- Keeps a loose coil of 5 mm cable away from a worm and its wheel in the arm's shoulder gearbox. The box swings 225° about its shaft, and the coil winds and unwinds.
- Heights are from the box's middle plane, on the coil's side; radii are from the shaft's axis.
- Fixed in a 108 mm bore. The side cover's spigot closes that bore from height 39; the cover's 86 mm hub reaches in to height 28.
- Wheel: 106.8 mm across, face at height 12. Its shaft's 78 mm flange ends at 12.5.
- Worm: 34.7 mm over its thread, axis in the middle plane at radius 65.
- Must pass over a fitted bearing cone, 65.6 mm across.
- Cable leaves the shaft at height 18. It leaves the box by a 7 mm hole at height 24, parallel to the worm and 47 mm from the shaft's axis.
- Greasy surroundings; no load but the cable's rubbing.
- 20 a year.

The cable needs a floor over the wheel and a wall in front of the worm, so the guard is a cup turned from 6061.

- **Floor:** 1.5 mm thick from height 13, which leaves 0.5 mm over the shaft's flange and 1 mm over the wheel. Its 68 mm hole passes over the bearing cone.
- **Wall:** about 1.5 mm thick and up to height 39, where it meets the cover's spigot. The guard can't climb out, and the coil can't slip over it.
- **Outer bottom corner:** a 1.5 mm chamfer. At height 13 the worm's thread comes in to radius 53.5, and a square corner at 54.05 would touch it.
- **Exit:** the cable's hole lies at height 24, so a 22 mm wide notch opens the wall from height 20.5 to the rim. The opening coil rubs the cable over the notch's edges, and square ones would chafe it. They are rounded to 0.5 mm, inside and out. The notch's lower corners have a 2 mm radius, so that this rounding runs on from the sides along the floor.

The floor and the wall's foot stay whole all round. Made 0.1 mm larger than the bore, the cup is pressed in; its thin wall gives a little and holds it without screws.

The model, in build123d:

```python
"""Large coil guard."""

from math import hypot
from types import SimpleNamespace
from build123d import *

LEAD = 0.5  # chamfer on the hole's upper edge, and in the corner between floor and wall
GUARD_FIT = 0.1
LARGE = SimpleNamespace(
    centres=65, drum=74, channel=58, motor_end=74, cap_end=74, pad=96, cover=70, cover_circle=63, cover_screw=5, axle_cap=36,
    module=2.5, teeth=40, face=24, thread=56, room=54,  # worm set 40:1
    bearing=(40, 68, 19, 14.5), seal=52, hub=43, hub_face=28, collar=47,  # taper roller bearing 32008
    hexagon=30, hexagon_fit=0.02, cap_thread=20,  # the shaft's ends, before plating
    flange=78, web=8, wheel_circle=31, wheel_screw=6, wheel_dowel=8, dowel_long=20, shim=50, ring=68, reader_circle=38.5,
    bus=5, window=11, coil=18,  # the bus cable, and the window through which it leaves the shaft for its coil
)
COVER_SPIGOT = 39
DUCT = 7
DUCT_SIDE = 24
GUARD_AT = 13
GUARD_THICK = 1.5
GUARD_NOTCH = 22
NOTCH_CORNER = 2
NOTCH_ROUND = 0.5  # on the notch's edges, inside and out: the cable rubs over them
CUT = Mode.SUBTRACT


def chamfered(profile):
    """The corners of a profile; a third number breaks that corner by so much."""
    points = []
    for before, corner, after in zip(profile[-1:] + profile, profile, profile[1:] + profile[:1]):
        if len(corner) == 2:
            points.append(corner)
            continue
        for other in (before, after):
            share = corner[2] / hypot(other[0] - corner[0], other[1] - corner[1])
            points.append((corner[0] + (other[0] - corner[0]) * share, corner[1] + (other[1] - corner[1]) * share))
    return points


def turned(profile, mode=Mode.ADD):
    """Revolves a profile of (radius, height) about Z."""
    with BuildSketch(Plane.XZ) as section:
        Polygon(*chamfered(profile), align=None)
    revolve(section.sketch, Axis.Z, mode=mode)


def guard_profile(box):
    outer, inner, floor, hole = box.room + GUARD_FIT / 2, box.room - GUARD_THICK, GUARD_AT + GUARD_THICK, box.bearing[1] / 2
    return [(hole, GUARD_AT), (outer, GUARD_AT, GUARD_THICK), (outer, COVER_SPIGOT), (inner, COVER_SPIGOT), (inner, floor, LEAD), (hole, floor, LEAD)]


box = LARGE

with BuildPart() as part:
    turned(guard_profile(box))
    with BuildSketch(Plane.YZ), Locations((0, DUCT_SIDE - DUCT / 2 + COVER_SPIGOT / 2)):  # the notch, cut at -X, away from the seam of the turned faces
        RectangleRounded(GUARD_NOTCH, COVER_SPIGOT, NOTCH_CORNER)
    extrude(amount=-2 * box.room, mode=CUT)
    fillet([e for e in part.edges().filter_by(Axis.Z) if e.center().X < 0], NOTCH_ROUND)  # runs on round the corners and along the notch's floor

result = Rot(0, 0, 180) * part.part  # the notch stands at +X
```
